One removable carrier holds a patrol robot's electronics, 1.3 kg plus a circuit board, between two steel walls 200 mm apart. With x to the left from the centre line, y rearward from the front wall screws and the mounting plane 16 mm above those screws, M4 wall screws stand at y 0 and 272. M4 unit screws stand at (69, 299), (−69, 207), (−13, 35), (−87, −9), (87, 35), (13, −9), (14, 367), (−14, 343), (−38, 371), (−86, 339), (84, 367) and (40, 343), and M3 board posts at x −65, 0 and 65, y 80 and 160. It drops in through an opening that starts at y −20, must end before y 421 and stay within 29 mm below the plane, and leads must pass down beside the 140 mm wide board; it sees driving shocks in a dry hull, 100 a year.

All the units share one plane, so one folded channel can carry them and be wired on the bench before it drops in. It is laser-cut and folded from 2 mm 5052, with the top 403 mm long and a 25 mm flange down each side. The flanges stiffen the long edges, take the wall screws and stay 4 mm above the limit below.

The channel is 198.5 mm wide between walls 200 mm apart. It lies against the left wall, and peeled shims fill the 1.5 mm at the right, so the screws don't pull a welded hull inward.

Every M4 screw gets a 5.4 mm hole for a pressed-in nut, because nobody can hold a loose nut underneath once the carrier is in. The board's posts press into 4.2 mm holes. Two slots of 19 × 56 mm on each side of the board let leads down; the 14 mm bar between each pair keeps the edge stiff.

CAD program (build123d, mm):

```python
"""Bridge, drawn where it stands in the robot: x to the left, y to the rear, the front wall screws at y = -382 and the mounting plane at z = 407."""

import math
from build123d import *

LEFT = (1, 0, 0)
RIGHT = (-1, 0, 0)
SIDES = (1, -1)
WALL_T = 3
SHEET = 2
SEAM = 0.05  # each edge's share of a weld's root gap
CLINCH = {3: (4.2, 6.3, 1.5), 4: (5.4, 7.9, 2), 5: (6.4, 8.7, 2), 6: (8.7, 11, 4)}  # shank, body, height
HULL_X = 103
HULL_TOP = 407
HULL_IN = HULL_X - WALL_T
SHIM_T = 1.5  # the channels in the tub lie on its left wall, and are this much short of the right one
BRIDGE_Y = (-400, 3)
SHELF_Z = 325
BOARD_T = 1.6


def seat(at, way):
    """A place whose z points along way."""
    return Plane(Vector(at), z_dir=Vector(way)).location


def seats(way, points):
    return [seat(p, way) for p in points]


def square(dx, dy):
    return [(dx, dy), (-dx, dy), (-dx, -dy), (dx, -dy)]


def flipped(points):
    """The same corners on the other side of the robot, in the other order."""
    return [(-x, *rest) for x, *rest in reversed(points)]


def behind(places, grip):
    """Where a nut stands on the far side of what the screws pass."""
    return [p * Pos(0, 0, -grip) * Rot(180, 0, 0) for p in places]


def outline(points, radius=0):
    """A flat face through the points, its corners rounded by one radius, or by each point's third number."""
    wire = Wire.make_polygon([p[:2] for p in points])
    face = Face(wire)
    face = face if face.normal_at().Z > 0 else Face(Wire.make_polygon([p[:2] for p in reversed(points)]))
    for r in {p[2] if len(p) > 2 else radius for p in points} - {0}:
        spots = [Vector(p[:2]) for p in points if (p[2] if len(p) > 2 else radius) == r]
        face = face.fillet_2d(r, [v for v in face.vertices() if any((Vector(v) - s).length < 1e-6 for s in spots)])
    return face


def slab(points, lo, hi, plane=Plane.XY, radius=0, mode=Mode.ADD):
    """Extrudes that outline on the plane, from lo to hi."""
    extrude(plane.offset(lo) * outline(points, radius), hi - lo, dir=plane.z_dir, mode=mode)


def shifted(points, x, y):
    return [(p[0] + x, p[1] + y, *p[2:]) for p in points]


def holes(places, d, depth, start=0):
    """Holes that go in against each place's z, from start to start + depth."""
    with Locations(*[p * Pos(0, 0, -start) for p in places]):
        Cylinder(d / 2, depth, align=(Align.CENTER, Align.CENTER, Align.MAX), mode=Mode.SUBTRACT)


def normal_of(facet):
    corners = [Vector(p) for p in facet]
    return sum((a.cross(b) for a, b in zip(corners, corners[1:] + corners[:1])), Vector()).normalized()


def strip(points, lo, hi, plane):
    """The facets of a bent section: its corners on the plane, from lo to hi."""
    return [[plane.from_local_coords((*p, w)) for p, w in ((a, lo), (b, lo), (b, hi), (a, hi))] for a, b in zip(points, points[1:])]


def folded(facets, t=SHEET, r=None, inside=None, seams=(), stops=()):
    """Folded sheet. The facets are its skin, and the metal lies toward inside. Each facet is bent from the first one
    before it that shares an edge. Other shared edges, also with the facets in seams, are open corners for welding.
    stops: (point, normal) of faces that an edge stands on."""
    r, count = r or t, len(facets)
    skins = [[Vector(p) for p in f] for f in [*facets, *seams]]
    edges = lambda f: list(zip(f, f[1:] + f[:1]))
    inside = Vector(inside) if inside else sum((p for f in skins for p in f), Vector()) / sum(map(len, skins))

    def shared(f, g):
        for i, (a, b) in enumerate(edges(f)):
            e = (b - a).normalized()
            for j, (c, d) in enumerate(edges(g)):
                lo, hi = sorted(((c - a).dot(e), (d - a).dot(e)))
                if max((c - a).cross(e).length, (d - a).cross(e).length) < 1e-4 and min(hi, (b - a).length) - max(lo, 0) > 1:
                    return i, j, e.dot(d - c) > 0

    if normal_of(skins[0]).dot(inside - skins[0][0]) > 0:
        skins[0].reverse()
    parents = {}
    for k in range(1, len(skins)):
        for p in range(min(k, count)):
            if found := shared(skins[p], skins[k]):
                parents[k] = p
                if found[2]:
                    skins[k].reverse()
                break
    normals = [normal_of(f) for f in skins]
    inward = lambda k, i: normals[k].cross(edges(skins[k])[i][1] - skins[k][i]).normalized()
    trimmed = []
    for k in range(count):
        back = [0] * len(skins[k])
        for other in range(len(skins)):
            if other != k and (found := shared(skins[k], skins[other])):
                slope = math.tan(math.radians(normals[k].get_angle(normals[other])) / 2)
                convex = inward(other, found[1]).dot(normals[k]) < 0
                bend = other < count and (parents.get(k) == other or parents.get(other) == k)
                back[found[0]] = max(back[found[0]], (r + t * convex) * slope if bend else t * convex * slope + SEAM)
        for i, (a, b) in enumerate(edges(skins[k])):
            for at, up in ((Vector(p), Vector(n)) for p, n in stops):
                if max(abs((a - at).dot(up)), abs((b - at).dot(up))) < 1e-4:
                    back[i] = max(0, t * normals[k].dot(up) / inward(k, i).dot(up))
        ends = []
        for i, corner in enumerate(skins[k]):
            u, v = inward(k, i - 1), inward(k, i)
            c = u.dot(v)
            point = c < 0.9999 and corner + (u * (back[i - 1] - c * back[i]) + v * (back[i] - c * back[i - 1])) / (1 - c * c)
            ends.append((point, point) if point else (corner + u * back[i - 1], corner + v * back[i]))
        trimmed.append(ends)
    solids = []
    for k, ends in enumerate(trimmed):
        corners = [p for a, b in ends for p in ([a] if (a - b).length < 1e-6 else [a, b])]
        solids.append(Solid.extrude(Face(Wire.make_polygon(corners)), normals[k] * -t))
        if k:
            p = parents[k]
            i, j, _ = shared(skins[p], skins[k])
            a, b, c, d = trimmed[p][i][1], trimmed[p][(i + 1) % len(trimmed[p])][0], ends[j][1], ends[(j + 1) % len(ends)][0]
            e = (b - a).normalized()
            lo, hi = max(0, (d - a).dot(e)), min((b - a).length, (c - a).dot(e))
            way = 1 if inward(k, j).dot(normals[p]) < 0 else -1
            centre = a + e * lo - normals[p] * (r + t if way > 0 else -r)
            start = normals[p] if normals[p].cross(normals[k]).dot(e) > 0 else normals[k]
            arcs = [Edge.make_circle(radius, Plane(centre, x_dir=start * way, z_dir=e), 0, normals[p].get_angle(normals[k])) for radius in (r, r + t)]
            cuts = [Edge.make_line(arcs[0] @ end, arcs[1] @ end) for end in (0, 1)]
            solids.append(Solid.extrude(Face(Wire(arcs + cuts)), e * (hi - lo)))
    return solids[0].fuse(*solids[1:], tol=1e-4).clean() if count > 1 else solids[0]


ALONG_Y = Plane((0, 0, 0), x_dir=(1, 0, 0), z_dir=(0, -1, 0))  # x, z; heights count toward the front
BRIDGE_SCREWS = seats(LEFT, [(HULL_X, y, HULL_TOP - 16) for y in (-382, -110)])


def on_both_walls(places):
    return places + [seat(flipped([p.position])[0], RIGHT) for p in places]


def channel_nuts(places):
    """The nuts in a channel's flanges for those screws of the left wall, and for their twins behind the shims."""
    return behind(places, WALL_T + SHEET) + behind(on_both_walls(places)[len(places):], WALL_T + SHEET + SHIM_T)


def shelf(ys, z, flange):
    """A channel that drops in between the hull's walls."""
    right = SHIM_T - HULL_IN
    add(folded(strip([(right, z - flange), (right, z), (HULL_IN, z), (HULL_IN, z - flange)], -ys[1], -ys[0], ALONG_Y)))


UNITS = {"Computer": ((0, -129, HULL_TOP), (150, 104, 48)), "Router": ((-50, -369, HULL_TOP), (86, 56, 24)), "Sonar hub": ((50, -369, HULL_TOP), (86, 56, 24)),
         "Inertial unit": ((0, -27, HULL_TOP), (40, 36, 18)), "RTK receiver": ((-62, -27, HULL_TOP), (60, 44, 20)), "Remote receiver": ((62, -27, HULL_TOP), (56, 36, 18)),
         "Drive fuses": ((-37, 262, SHELF_Z), (104, 44, 32)), "Contactor": ((55, 262, SHELF_Z), (70, 44, 56)),
         "Charge unit": ((-61, 311, SHELF_Z), (56, 44, 32)), "Fuse block": ((30, 311, SHELF_Z), (120, 44, 36)),
         "Converter 12 V": ((-48, 359, SHELF_Z), (76, 40, 26)), "Converter 5 V": ((48, 359, SHELF_Z), (76, 40, 26))}
BRIDGE_UNITS = list(UNITS)[:6]
CONTROL_BOARD = Pos(0, -262, HULL_TOP + 6)
CONTROL_HOLES = [*square(65, 40), (0, 40), (0, -40)]
CONTROL_SCREWS = [CONTROL_BOARD * Pos(*p, BOARD_T) for p in CONTROL_HOLES]
BRIDGE_SLOTS, BRIDGE_SLOT, UNIT_FOOT = [(s * 82, y) for s in SIDES for y in (-297, -227)], square(9.5, 28), 3


def unit_holes(name):
    w, d, _ = UNITS[name][1]
    return [Pos(*p, UNIT_FOOT) for p in square(w / 2 - 6, d / 2 - 6)[::2]]


def unit_screws(names):
    return [Pos(*UNITS[name][0]) * s for name in names for s in unit_holes(name)]


with BuildPart() as p:
    shelf(BRIDGE_Y, HULL_TOP, 25)
    holes(channel_nuts(BRIDGE_SCREWS), CLINCH[4][0], SHEET)
    holes(unit_screws(BRIDGE_UNITS), CLINCH[4][0], SHEET, UNIT_FOOT)
    holes(CONTROL_SCREWS, 4.2, 12)
    for x, y in BRIDGE_SLOTS:
        slab(shifted(BRIDGE_SLOT, x, y), HULL_TOP - SHEET, HULL_TOP, radius=8, mode=Mode.SUBTRACT)

result = p.part
```
